This is the floor of a small four-wheel rover, 200 a year. It carries a 20 kg payload at its middle and joins the body to the legs. Datum: centre of the underside, x across, y along, in mm.

- Legs: M5 bolts at x 0, ±85 and y ±152, ±262.
- Side plates, inner faces 347 apart: M4 at y 0, ±120, ±240, 14 up.
- End covers, inner faces 553 apart: M4 at x 0, ±130, 14 up.
- Payload: nine M5 threads on a 70 grid.
- Bay walls: M4 at ±25 and ±75 along each side of a 235 square.
- Battery strap: M4 at (-25, 136) and (-25, 244).
- Charger: M4 at x -161, -119 and y -226, -118.
- Circuit board: M3 posts at x ±65, y -252, -207, -162, and at (-5, -162).
- Motor leads: 16 mm grommet holes at (±96, ±207).
- Aerial socket, 6.35 thread: (0, -134).
- Nothing may stand up inside the bay.

The floor must take threads almost everywhere and still carry 200 N between leg bolts 304 mm apart. I use 1.5 mm S235, laser-cut and folded. Treated as a flat strip, it sees 200 × 304 / 4 = 15,200 N mm. Across the three middle payload holes that gives about 125 MPa, against a yield of 235.

Four skirts 24 mm high stiffen the edges and take the body's screws. Their holes, 14 mm up, leave flat metal round each nut, clear of the bend. The skirts stop short of the corners, so the four bends do not meet and need no weld.

The threads are pressed-in nuts and posts, in holes of 6.4, 5.4 and 4.2 mm for M5, M4 and M3. Pressed from below, the nuts leave the bay floor flat. The leg bolts get 5.8 mm holes, which allow for powder coat and for scatter in the folded legs.

CAD program (CadQuery, mm):

```python
"""Floor tray."""

import cadquery as cq

SIDES = (-1, 1)
SKIN = 1.5
CLEAR = {2.5: 2.9, 3: 3.4, 4: 4.8, 5: 5.8}  # M4 and M5 are coarse, for the powder coat and the scatter of the bends
CLINCH_HOLE = {3: 4.2, 4: 5.4, 5: 6.4}
RELIEF = 2
WHEELBASE = 414
BODY_L = 556
BODY_W = 350
INNER_X, INNER_Y = BODY_W / 2 - SKIN, BODY_L / 2 - SKIN
TRAY_H = 24
SKIRT_SCREW_H = 14
SIDE_SCREW_Y = (-240, -120, 0, 120, 240)
END_SCREW_X = (-130, 0, 130)
GROMMET_HOLE = 16
TOP_BOLT_X = (-85, 0, 85)
TOP_BOLT_DEPTH = 14
BRACKET_W = 82
MOTOR_GROMMET_X = 96
BAY = 210
BAY_SCREW_DEPTH = 12.5
BAY_SCREW_S = (-75, -25, 25, 75)
TIE_PITCH = 70
BATTERY_Y = 190
STRAP_X = -25
STRAP_SCREW = 54
CHARGER_AT = (-140, -172)
CHARGER_HOLES = (42, 108)
BOARD_Y = -207
BOARD_HOLES = [*[(s * 65, y) for s in SIDES for y in (-45, 0, 45)], (-5, 45)]
AERIAL_AT = (0, -134)
SMA_HOLE = 6.8


def channel(width, length, screws):
    """A floor along Y with a flange bent up on each side, and screw holes through both flanges."""
    inside = (
        cq.Workplane("XY", origin=(0, 0, SKIN))
        .box(width - 2 * SKIN, length, TRAY_H, centered=(True, True, False))
        .edges("|Y and <Z").fillet(SKIN)
    )
    holes = (
        cq.Workplane("YZ")
        .pushPoints([(v, SKIRT_SCREW_H) for v in screws])
        .circle(CLINCH_HOLE[4] / 2)
        .extrude(width, both=True)
    )
    return (
        cq.Workplane("XY")
        .box(width, length, TRAY_H, centered=(True, True, False))
        .edges("|Y and <Z").fillet(2 * SKIN)
        .cut(inside)
        .edges("|X and >Z").fillet(2)
        .cut(holes)
    )


AXLE_Y = [s * WHEELBASE / 2 for s in SIDES]
PLATE_FACES = [(y + s * BRACKET_W / 2, s) for y in AXLE_Y for s in SIDES]
FLOOR_BOLTS = [(x, y + s * TOP_BOLT_DEPTH) for y, s in PLATE_FACES for x in TOP_BOLT_X]
FLOOR_GROMMETS = [(s * MOTOR_GROMMET_X, y) for y in AXLE_Y for s in SIDES]
STRAP_SCREWS = [(STRAP_X, BATTERY_Y + s * STRAP_SCREW) for s in SIDES]
CHARGER_SCREWS = [(CHARGER_AT[0] + s * CHARGER_HOLES[0] / 2, CHARGER_AT[1] + k * CHARGER_HOLES[1] / 2) for s in SIDES for k in SIDES]
STANDOFFS = [(x, BOARD_Y + y) for x, y in BOARD_HOLES]
BAY_SIDES = ((0, -1), (0, 1), (-1, 0), (1, 0))
BAY_SCREWS = [(a * (BAY / 2 + BAY_SCREW_DEPTH) + b * v, b * (BAY / 2 + BAY_SCREW_DEPTH) + a * v) for a, b in BAY_SIDES for v in BAY_SCREW_S]
TIE_DOWNS = [(j * TIE_PITCH, k * TIE_PITCH) for j in (-1, 0, 1) for k in (-1, 0, 1)]

x, y = INNER_X - 2 * SKIN, INNER_Y - 2 * SKIN
sides = channel(2 * INNER_X, 2 * (y - RELIEF), SIDE_SCREW_Y)
ends = channel(2 * INNER_Y, 2 * (x - RELIEF), END_SCREW_X).rotate((0, 0, 0), (0, 0, 1), 90)
tray = sides.union(ends)

for places, d in ((FLOOR_BOLTS, CLEAR[5]), (FLOOR_GROMMETS, GROMMET_HOLE), (STRAP_SCREWS + CHARGER_SCREWS + BAY_SCREWS, CLINCH_HOLE[4]),
                  (TIE_DOWNS, CLINCH_HOLE[5]), (STANDOFFS, CLINCH_HOLE[3]), ([AERIAL_AT], SMA_HOLE)):
    tray = tray.cut(cq.Workplane("XY").pushPoints(places).circle(d / 2).extrude(SKIN))

result = tray
```
